- Gives a thin plastic boat deck a strong thread for the frame's screws.
- Made 600 a year, four to a boat.
- Datum: the deck's top face. The deck is 2.5 mm thick with a 10.2 mm hole; a crossbar lies flat on top.
- A 1/4-20 UNC screw enters 17 mm below the datum.
- Pull on the screw: 285 N upward, when someone leans on the boat.
- The deck's underside is open to the fitter before the hull is closed, and hardly afterwards. It stays flat for 11 mm outboard of the hole's centre.
- Fresh and brackish water above; the hull below must stay dry.

This thread can hardly be mended once the hull is shut, so it must neither pull out, corrode nor leak. It is turned from stainless 316 and bonded in from below.

A 10 mm neck fills the deck's hole and ends flush, so the crossbar lies flat. Under the deck a 19 mm flange, 2 mm thick, bears on the sheet. The 285 N pull presses it on about 200 mm², or 1.4 MPa, so the glue only has to seal the insert and stop it turning. The flange also stays inside the 11 mm of flat deck.

The thread is 20 mm deep for a screw that enters 17 mm. The drilling stops at 24 mm in a body 29 mm long, so the hole is blind and water in the thread goes no further.

The model, in CadQuery:

```python
"""Deck insert. Bonded in from below, blind, tapped 1/4-20 UNC."""

import cadquery as cq

UNC = 6.35
SKIN = 2.5
HULL_INSERT = dict(neck=10, flange=19, flange_t=2, barrel=12, length=29, tapped=20, drilled=24)

size = HULL_INSERT
result = (
    cq.Workplane("XY")
    .circle(size["neck"] / 2)
    .extrude(-SKIN)
    .faces(">Z")
    .edges()
    .chamfer(0.3)
    .faces(">Z")
    .workplane(offset=-SKIN)
    .circle(size["flange"] / 2)
    .extrude(-size["flange_t"])
    .faces(">Z")
    .workplane(offset=-SKIN)
    .circle(size["barrel"] / 2)
    .extrude(-(size["length"] - SKIN))
    .faces(">Z")
    .workplane()
    .hole(UNC, size["tapped"])
    .faces(">Z")
    .workplane()
    .hole(5.1, size["drilled"])
)
```
